Near the end of an air cylinder's outward stroke, this ring closes the main exhaust so that trapped air slows the piston. Measure from the piston's upper face, along the rod.

- It sits on a 10 mm round length of the rod, from 0 to 14 mm. There the rod's 12.2 mm hexagon begins, with a shoulder; the hexagon is 13.6 mm over its rounded corners.
- A 23.5 mm collar lies flush with the piston's face and pushes on the ring with up to 510 N from the air. If the piston ends its inward stroke uncushioned, the ring carries about 5 kN between shoulder and collar.
- The cover has a 17.5 mm chamber. Its floating rubber seal has a 15.5 mm lip, 4.7 mm inside the cover's end face, which the piston touches at full stroke.
- The ring must enter that lip at 500 mm/s without cutting it, and no air may pass along the rod.
- Yearly need: 1,000, for dry indoor air.

The ring has to seal on its outside and carry thrust through its ends, so it is turned from free-cutting steel and nickel plated for a smooth running face.

Its 16 mm diameter stretches the 15.5 mm lip slightly and leaves 0.75 mm all round in the chamber. The leading 2.5 mm tapers to 14.6 mm, smaller than the free lip, so the seal is opened gradually. With a length of 14 mm, the lip closes on the ring for about the last 7 mm of stroke.

The bore is 10.05 mm, a gap of 0.025 mm per side for retaining compound. The bond holds the ring and blocks the air path along the rod. Thrust does not depend on it, because the ring's end bears on the hexagon's shoulder. About 39 mm² remains in contact outside the bore's chamfer, so 510 N gives 13 MPa. The 5 kN of an uncushioned stop gives about 130 MPa, roughly a third of the yield strength of cold-drawn free-cutting steel.

The model, in build123d:

```python
"""Rod cushion ring."""

import math
from build123d import *

EDGE = 0.3  # broken edge
FIT = 0.05  # the bore's clearance on the rod, in diameter
POINT = 140  # point angle of the drills
JOURNAL_D = 10
CUSHION_D, CUSHION_L, CUSHION_NOSE_D, CUSHION_NOSE_L = 16, 14, 14.6, 2.5


def turned(*points):
    """A body of revolution about z through (diameter, z) points."""
    with BuildPart(mode=Mode.PRIVATE) as part:
        with BuildSketch(Plane.XZ):
            Polygon(*[(d / 2, z) for d, z in points], align=None)
        revolve(axis=Axis.Z)
    return part.part


def cone_height(d):
    return d / 2 / math.tan(math.radians(POINT / 2))


def bored(d, depth, lead=0.0, point=False):
    """The room of a hole that runs down from z = 0."""
    mouth = [(d + 2 * lead, 0), (d, -lead)] if lead else [(d, 0)]
    return turned((0, 0), *mouth, (d, -depth), (0, -depth - point * cone_height(d)))


def cut(room, points, normal=(0, 0, 1)):
    """Takes a hole's room out of the piece being built, at each point of a face that looks along normal."""
    with Locations(*[Plane(point, z_dir=normal) for point in points]):
        add(room, mode=Mode.SUBTRACT)


def cushion_blank():
    """A cushion ring's outside: its back on z = 0, its tapered nose up."""
    return turned((0, 0), (CUSHION_D - 2 * EDGE, 0), (CUSHION_D, EDGE), (CUSHION_D, CUSHION_L - CUSHION_NOSE_L), (CUSHION_NOSE_D, CUSHION_L), (0, CUSHION_L))


with BuildPart() as part:
    add(cushion_blank())
    cut(bored(JOURNAL_D + FIT, CUSHION_L, EDGE), [(0, 0, CUSHION_L)])

result = part.part
```
